Central frame of a palm-sized quadcopter. Datum: centre of the plate, x right, y aft.
- Four motors stand on top at (±42.5, ±42.5). Each foot is 13 mm across, with M2 threads on a 9 mm circle, on the x and y lines through its centre. A 4 mm clip and the shaft's end project 1.6 mm below the foot.
- Controller boards: four M2 screws on a 25.5 mm square.
- Standoffs: M3 screws at (0, ±21) and (24.5, 0), and a spare hole at (-24.5, 0).
- The body below: M2 bolts at (±21, ±21) and 2.5 mm pegs at (±16.5, 0).
- Load: 100 N up or down at any motor, with the middle held, must leave no lasting bend. Flight thrust is under 2 N a motor.
- Every gram costs flight time.
- Dry indoor use. The workshop can't cut fibre laminates.
- 20 a year.

The knock of 100 N decides this plate. The body's bolts fall on the diagonals, so each arm has a 2.2 mm hole 30.4 mm from its motor. Arms 7.5 mm wide would keep only 5.3 mm there. A web on the side facing left or right brings that to 10 mm, and at 2.5 mm thick 7075-T6 yields at 503 × (10 × 2.5²/6) / 30.4 = 172 N. 6061-T6 would give way at 95 N.

The arms end in 14 mm pads. A 4.5 mm hole in each clears the shaft's clip, and the 2.5 mm plate is deeper than the 1.6 mm that projects. Four 7 mm windows in the hub save 1.3 g.

The outline is flat, so it is routed from sheet, tumbled and anodised black. Inside corners have a 2 mm radius to let the cutter round.

CAD program (FreeCAD, mm):

```python
"""Main plate."""

import math
import FreeCAD as App
import Part
from FreeCAD import Vector

M2_CLEAR = 2.2
M3_CLEAR = 3.2
PLATE_T = 2.5
ROTOR_XY = 42.5
ROTOR_R = ROTOR_XY * math.sqrt(2)
ARM_W, ARM_TIP, PAD_D = 7.5, 5, 14
HUB_PLATE, PLATE_BLEND = 37, 2
TAB_W, TAB_END = 12, 3.2
WINDOW, WINDOW_AT, WINDOW_R = 7, 9, 2
MOTOR_PCD, CLIP_RELIEF = 9, 4.5  # 4 x M2 on 9 mm, the foot of 11xx to 14xx motors
STACK_PITCH = 25.5  # M2 controller pattern
BOLT_XY = 21
PEG_X = 16.5
PEG_HOLE = 3
POST_X, POST_Y = 24.5, 21
POST_SEATS = [(0, -POST_Y), (POST_X, 0), (0, POST_Y), (-POST_X, 0)]


def grid(x, y=None):
    """The four corners of a rectangle about the origin."""
    return [(i * x / 2, j * (y or x) / 2) for i in (-1, 1) for j in (-1, 1)]


def block(x, y):
    """A plate-thick box centred on the z axis."""
    return Part.makeBox(x, y, PLATE_T, Vector(-x / 2, -y / 2, 0))


def uprights(shape):
    """The edges that run through the thickness of the plate."""
    return [e for e in shape.Edges if e.BoundBox.ZLength > PLATE_T / 2]


def arc(centre, radius, start, end):
    """The shorter arc about a centre between two points."""
    middle = (start - centre) + (end - centre)
    middle.normalize()
    return Part.Arc(start, centre + middle * radius, end).toShape()


def make_arm():
    """An arm along +x with its motor pad, blended where arm, pad and tip meet."""
    arm_r, pad_r = ARM_W / 2, PAD_D / 2
    pad = Vector(ROTOR_R, 0, 0)
    tip = Vector(ROTOR_R + ARM_TIP, 0, 0)
    neck_y = arm_r + PLATE_BLEND
    neck_x = math.sqrt((pad_r + PLATE_BLEND) ** 2 - neck_y ** 2)
    tip_x = ((pad_r + PLATE_BLEND) ** 2 - (arm_r + PLATE_BLEND) ** 2 + ARM_TIP ** 2) / (2 * ARM_TIP)
    tip_y = math.sqrt((pad_r + PLATE_BLEND) ** 2 - tip_x ** 2)
    sides = []
    tip_ends = []
    for side in (-1, 1):
        neck = pad + Vector(-neck_x, side * neck_y, 0)
        shoulder = pad + Vector(tip_x, side * tip_y, 0)
        a = Vector(neck.x, side * arm_r, 0)
        b = pad + (neck - pad) * (pad_r / (pad_r + PLATE_BLEND))
        c = pad + (shoulder - pad) * (pad_r / (pad_r + PLATE_BLEND))
        d = tip + (shoulder - tip) * (arm_r / (arm_r + PLATE_BLEND))
        sides.append([
            Part.LineSegment(Vector(0, side * arm_r, 0), a).toShape(),
            arc(neck, PLATE_BLEND, a, b),
            arc(pad, pad_r, b, c),
            arc(shoulder, PLATE_BLEND, c, d),
        ])
        tip_ends.append(d)
    end = arc(tip, arm_r, tip_ends[0], tip_ends[1])
    root = Part.LineSegment(Vector(0, arm_r, 0), Vector(0, -arm_r, 0)).toShape()
    wire = Part.Wire(sides[0] + [end] + sides[1][::-1] + [root])
    return Part.Face(wire).extrude(Vector(0, 0, PLATE_T))


def hole(x, y, diameter):
    """A cutter for a hole through the plate."""
    return Part.makeCylinder(diameter / 2, PLATE_T + 2, Vector(x, y, -1))


# Outline
hub = block(HUB_PLATE, HUB_PLATE)
tab = block(TAB_W, 2 * (POST_Y + TAB_END))
tab = tab.makeFillet(TAB_END, uprights(tab))
side_tab = block(2 * (POST_X + TAB_END), TAB_W)

bodies = [tab, side_tab]
arm = make_arm()
for angle in (45, 135, 225, 315):
    body = arm.copy()
    body.rotate(Vector(0, 0, 0), Vector(0, 0, 1), angle)
    bodies.append(body)

# webs that make up for the bolt hole in each arm, on the side that faces left or right
for side in (1, -1):
    web = Part.makePolygon([
        Vector(0, 0, 0),
        Vector(side * ROTOR_XY, -side * ROTOR_XY, 0),
        Vector(side * HUB_PLATE / 2, 0, 0),
        Vector(side * ROTOR_XY, side * ROTOR_XY, 0),
        Vector(0, 0, 0),
    ])
    bodies.append(Part.Face(web).extrude(Vector(0, 0, PLATE_T)))

plate = hub.multiFuse(bodies).removeSplitter()

# Corners between hub, tabs, webs and arms; the pads and the tab ends are round already
blends = []
for e in uprights(plate):
    x, y = abs(e.CenterOfMass.x), abs(e.CenterOfMass.y)
    on_pad = math.hypot(x, y) > ROTOR_R - 10
    on_tab_end = x < TAB_W and y > POST_Y - 0.1
    if not on_pad and not on_tab_end:
        blends.append(e)
plate = plate.makeFillet(PLATE_BLEND, blends)

# Windows and holes
cutters = []
window = Part.makeBox(WINDOW, WINDOW, PLATE_T + 2, Vector(-WINDOW / 2, -WINDOW / 2, -1))
window = window.makeFillet(WINDOW_R, uprights(window))
for x, y in [(WINDOW_AT, 0), (0, WINDOW_AT), (-WINDOW_AT, 0), (0, -WINDOW_AT)]:
    cutters.append(window.translated(Vector(x, y, 0)))

for x, y in grid(2 * ROTOR_XY):
    cutters.append(hole(x, y, CLIP_RELIEF))
    for dx, dy in [(1, 0), (0, 1), (-1, 0), (0, -1)]:
        cutters.append(hole(x + dx * MOTOR_PCD / 2, y + dy * MOTOR_PCD / 2, M2_CLEAR))
for x, y in grid(STACK_PITCH) + grid(2 * BOLT_XY):
    cutters.append(hole(x, y, M2_CLEAR))
for x, y in POST_SEATS:
    cutters.append(hole(x, y, M3_CLEAR))
for x in (-PEG_X, PEG_X):
    cutters.append(hole(x, 0, PEG_HOLE))

result = plate.cut(cutters)
Part.show(result)
```
